A 30 cc engine hangs on four rubber buffers behind an aircraft's firewall, and each buffer needs a rigid stand. From the firewall's rear face, the buffer's seat lies 35 mm aft; the buffer is 20 mm across and 30 mm long, with an M6 stud 18 mm long pointing forward. At the firewall the stand meets a round pad 14 mm across and 8 mm thick, with a 5.5 mm hole through it. Each stand takes 24 N of thrust and about 30 N sideways at mid-buffer, from engine torque and a 4 g pull, with constant vibration. With four to an aircraft, 160 are needed a year.

This is a spacer with a thread at each end that must be tightened hard against vibration. Hexagon bar gives a spanner its grip with no milling, so the part is only faced, drilled and tapped, in 6061-T6.

Ten millimetres across flats leaves 2 mm of wall round the M6 thread, and the corners, 11.5 mm across, stay on the 14 mm pad. Bending is small: 30 N × 50 mm on about 99 mm³ gives 15 MPa at the foot.

The buffer end is tapped M6 for 20 mm, so the 18 mm stud seats on its plate before it runs out of thread. The firewall end is tapped M5 for 10 mm. An M5 × 16 screw through the 8 mm pad uses 8 mm of that. The two drillings meet in the middle, and 9 mm still separates stud and screw.

CAD program (FreeCAD, mm):

```python
"""Engine post."""

import math

import FreeCAD as App
import Part
from FreeCAD import Vector

POST_FLATS = 10
POST_L = 35
BUFFER_THREAD = 6
BUFFER_STUD = 18
DOWN = Vector(0, 0, -1)
UP = Vector(0, 0, 1)
PITCH = {3: 0.5, 4: 0.7, 5: 0.8, 6: 1, 8: 1.25}


def drill(part, bores):
    """Takes holes out of the part in hand; under a blind thread the tapping drill runs on."""
    for at, direction, d, depth, thread in bores:
        part = part.cut(Part.makeCylinder(d / 2, thread, at, direction))
        part = part.cut(Part.makeCylinder((d - PITCH[d]) / 2, depth, at, direction))
    return part


# at, direction, d, depth, thread: the tapped length
POST_HOLES = [
    (Vector(0, 0, POST_L), DOWN, BUFFER_THREAD, BUFFER_STUD + 5, BUFFER_STUD + 2),
    (Vector(0, 0, 0), UP, 5, 14, 10),
]


def make_engine_post():
    """Hexagonal, for a spanner; it is screwed hard to the firewall and takes a buffer's stud."""
    r = POST_FLATS / 2 / math.cos(math.pi / 6)
    corners = [Vector(r * math.cos(i * math.pi / 3), r * math.sin(i * math.pi / 3), 0) for i in range(6)]
    hexagon = Part.Face(Part.makePolygon(corners + corners[:1]))
    post = hexagon.extrude(Vector(0, 0, POST_L))
    return drill(post, POST_HOLES).removeSplitter()


result = make_engine_post()
Part.show(result)
```
